- Holds the fixed outer hinge pin of an aileron inside a drone's wing.
- Datum: the outboard face of the wing's end rib, where the hinge line crosses it. The hinge line is 2.4 degrees off square to the rib, in plan.
- Pin: steel, 3 mm diameter. It comes through a 3.2 mm hole in the 3 mm plywood rib and must stop 17 mm outboard of the rib's face, so that it reaches the right depth into the aileron.
- Room between the two skins, above and below the hinge line, square to the aileron's chord: about 5.9 and 6.6 mm at 8 mm ahead of it, 5.3 and 5.5 mm at the line, 4.4 and 4.2 mm at 10 mm behind.
- The wing is hollow for 90 mm outboard.
- Load: about 3 N across the pin at 25 m/s, reversing.
- Never reached again once the wing is closed.
- Yearly need: 400.

A 3 mm plywood rib alone would let the pin wobble and wear its hole, so the pin needs length. This block is 20 mm long and guides it over 17 mm. The hole is blind: the pin bottoms in it, which sets how far it reaches into the aileron without any measuring at assembly. The pin is glued in, as it is 0.1 mm loose in the hole. About 3 mm of floor remains, and 2 mm under the drill's point.

The block is 18 mm along the chord and tapers from 11.5 to 8.2 mm in height. It fills the space between the skins with 0.15 to 0.85 mm left for adhesive, most of it under the front edge, and so bonds to both skins and the rib. Three glued faces suit a place that can't be reached later.

Its inner end is cut at the hinge line's angle, so it sits flat on the rib while the hole follows the hinge.

I print it in ASA with thick walls, then drill the hole to 3.1 mm, because a printed bore isn't round or straight enough for a hinge. The drill runs against a stop that lets its full diameter reach 17 mm deep; its point goes 0.9 mm further.

The part in build123d (millimetres):

```python
"""Hinge block."""

import math
from collections import namedtuple
from functools import cache
from build123d import *

PLY = 3  # frames and ribs, of birch aircraft plywood
Panel = namedtuple("Panel", "lead sweep trail trail_sweep camber thick skin")
WING = Panel(0, 0.06, 329, -0.042, 0.04, 0.113, 1)
RIB_X = {"stub": 128.2, "root": 134, "inner boom": 308, "outer boom": 336.6, "servo": 466, "aileron": 548, "middle": 735, "end": 923}
HINGE_PIN = 3
AILERON_X = 529.5
AILERON_L = 384.5
AILERON_PIN = (30, 2.1)
HINGE_BLOCK = (20, [(-8, 5.75), (0, 5.1), (10, 4.1)])
ALONG = Plane.YZ.location
DOWN = (Align.CENTER, Align.CENTER, Align.MAX)
CUT = Mode.SUBTRACT


def curve(points):
    return Edge.make_spline([Vector(*p) for p in points], parameters=list(range(len(points))))


def ring(*sides):
    """A closed wire through runs of points; gaps between the runs are bridged straight."""
    edges = []
    for run, after in zip(sides, sides[1:] + sides[:1]):
        if len(run) > 1:
            edges.append(curve(run))
        if math.dist(run[-1], after[0]) > 1e-6:
            edges.append(Edge.make_line(run[-1], after[0]))
    return Wire(edges)


def sheet_of(*sides):
    """The flat face inside such a ring, looking up."""
    face = Face(ring(*sides))
    return face if face.normal_at().Z > 0 else -face


def polygon(*corners):
    return sheet_of(*([c] for c in corners))


HINGE_BLOCK_X = (RIB_X["end"] + PLY / 2 + 0.1 - AILERON_X) * math.hypot(1, WING.trail_sweep)
PIN_SEAT = AILERON_L - AILERON_PIN[1] + AILERON_PIN[0] - HINGE_BLOCK_X


@cache
def make_hinge_block():
    """Bonded to the end rib and both skins; the aileron's pin bottoms in its blind hole."""
    length, flank = HINGE_BLOCK
    with BuildPart() as block:
        extrude(Plane.YZ.offset(-1) * polygon(*flank, *((y, -z) for y, z in flank[::-1])), amount=length + 1, dir=(1, 0, 0))
        split(bisect_by=Plane((0, 0, 0), z_dir=(1, -WING.trail_sweep, 0)))
        with Locations(ALONG * Pos(0, 0, PIN_SEAT)):
            Cylinder(HINGE_PIN / 2 + 0.05, length, align=DOWN, mode=CUT)
    return block.part


result = make_hinge_block()
```
